A band saw's bow swings through 56° on this shaft, which turns with it and carries about 550 N of weight and cutting pull. Measured from the outer face of the bow's lug, the lug's 14 mm bore ends at 18 mm, two fixed ears with 16 mm bores, about 17 mm thick, have their outer faces at 20 and 158 mm, and a stay with a 16 mm eye lies from 160 to 164 mm, followed by 5.2 mm of washer and disc springs that press with 790 N and an M8 lock nut 9.2 mm high. An M6 screw with a washer holds it at the lug, it must slide in by hand from the stay's end, and 2,000 are needed a year for dry, dusty shops.

The shaft goes in from one side, so the end that leads is the thinner one: a 13.98 mm seat for the lug, then a 15.95 mm journal for ears and stay, then the M8 thread at the tail. The step between seat and journal meets the lug's inner face, and the M6 screw clamps it there, so lug and shaft turn as one.

The seat starts 0.5 mm inside the lug, so the screw's washer bears on the lug and not on the shaft. The journal likewise ends 0.5 mm inside the stay, so that the disc springs press on the stay and keep the washers between bow and ears loaded.

C45 bright bar of 16 mm is turned at the ends only; journal and seat are then ground for their close fits. Between the near ear's middle and the step, the load bends the seat to 550 x 10.5 / 268 = 22 MPa. The M8 end reaches 12 mm past the springs, enough for the whole lock nut.

The model, in build123d:

```python
"""Pivot shaft. z runs from the lug toward the stay; the lug's outer face lies at z = 8."""

from build123d import *

Y = Vector(0, 1, 0)
Z = Vector(0, 0, 1)
CUT = Mode.SUBTRACT
SWIVEL_Y = 37
NEAR_EAR = (-9, 9)
FAR_EAR = (112, 129)
PIVOT_D = 16
WALL_Y = 8
LUG_Y = 26
PIVOT_JOURNAL, PIVOT_END, PIVOT_TAP, LUG_BORE = PIVOT_D - 0.05, SWIVEL_Y + FAR_EAR[1], 16, 14
FRICTION_T = SWIVEL_Y + NEAR_EAR[0] - LUG_Y
STAY_T = 4
STAY_Y = (PIVOT_END + FRICTION_T, PIVOT_END + FRICTION_T + STAY_T)
WIDE_WASHER = (8.4, 24, 2)
DISC_H = 1.05
DISCS = 3
STACK_Y = (STAY_Y[1] + WIDE_WASHER[2], STAY_Y[1] + WIDE_WASHER[2] + DISCS * DISC_H)
PIVOT_SEATS, PIVOT_THREAD = [(LUG_BORE - 0.02, LUG_Y), (PIVOT_JOURNAL, STAY_Y[1] - 0.5)], 12  # it slides into the lug, and the pivot bolt clamps its shoulder there
PITCH = {3: 0.5, 4: 0.7, 5: 0.8, 6: 1, 8: 1.25, 10: 1.5, 12: 1.75}
CORE = {3: 2.5, 4: 3.3, 5: 4.2, 6: 5, 8: 6.8, 10: 8.5}


def aim(at, way, across=None):
    """The place at a point whose z axis points along way."""
    way = Vector(way).normalized()
    return Plane(at, across or (Y.cross(way) if abs(way.Y) < 0.9 else way.cross(Z) * way.Y), way).location


def outline(*corners):
    """A sketch through corners (x, y) or (x, y, radius)."""
    area = sum(a[0] * b[1] - b[0] * a[1] for a, b in zip(corners, corners[1:] + corners[:1]))
    with BuildSketch(mode=Mode.PRIVATE) as sketch:
        Polygon(*[c[:2] for c in corners[:: 1 if area > 0 else -1]], align=None)
        for corner in corners:
            if len(corner) == 3 and corner[2]:
                fillet(sketch.vertices().sort_by_distance((*corner[:2], 0))[0], corner[2])
    return sketch.sketch


def boss(d, at, way, length, mode=Mode.ADD, on=Location(), tip=None):
    with Locations(on * aim(at, way)):
        if tip is None:
            Cylinder(d / 2, length, align=(Align.CENTER, Align.CENTER, Align.MIN), mode=mode)
        else:
            Cone(d / 2, tip / 2, length, align=(Align.CENTER, Align.CENTER, Align.MIN), mode=mode)


def bore(d, at, way, depth, on=Location(), tip=None):
    boss(d, at, way, depth, CUT, on, tip)


def tapped(d, at, way, depth, on=Location()):
    """A blind thread with its core hole three pitches deeper."""
    bore(d, at, way, depth, on)
    bore(CORE[d], at, way, depth + 3 * PITCH[d], on)


def turned(*corners, mode=Mode.ADD):
    """Revolves corners (r, z) or (r, z, radius) about z."""
    revolve(Plane.XZ * outline(*corners), Axis.Z, mode=mode)


def stepped(start, *steps, lead=0.5):
    """A shaft along z of steps (diameter, end), chamfered at both ends."""
    corners, z = [], start
    for d, end in steps:
        corners, z = corners + [(d / 2, z), (d / 2, end)], end
    first, last = corners[0][0], corners[-1][0]
    turned((0, start), (first - lead, start), (first, start + lead), *corners[1:-1], (last, z - lead), (last - lead, z), (0, z))


def pivot_shaft_blank(stock=0):
    with BuildPart() as shaft:
        stepped(WALL_Y + 0.5, *[(min(d + 2 * stock, PIVOT_D), end) for d, end in PIVOT_SEATS], (8, STACK_Y[1] + PIVOT_THREAD), lead=1)
    return shaft.part


with BuildPart() as shaft:
    add(pivot_shaft_blank())
    tapped(6, (0, 0, WALL_Y + 0.5), Z, PIVOT_TAP)

result = shaft.part
```
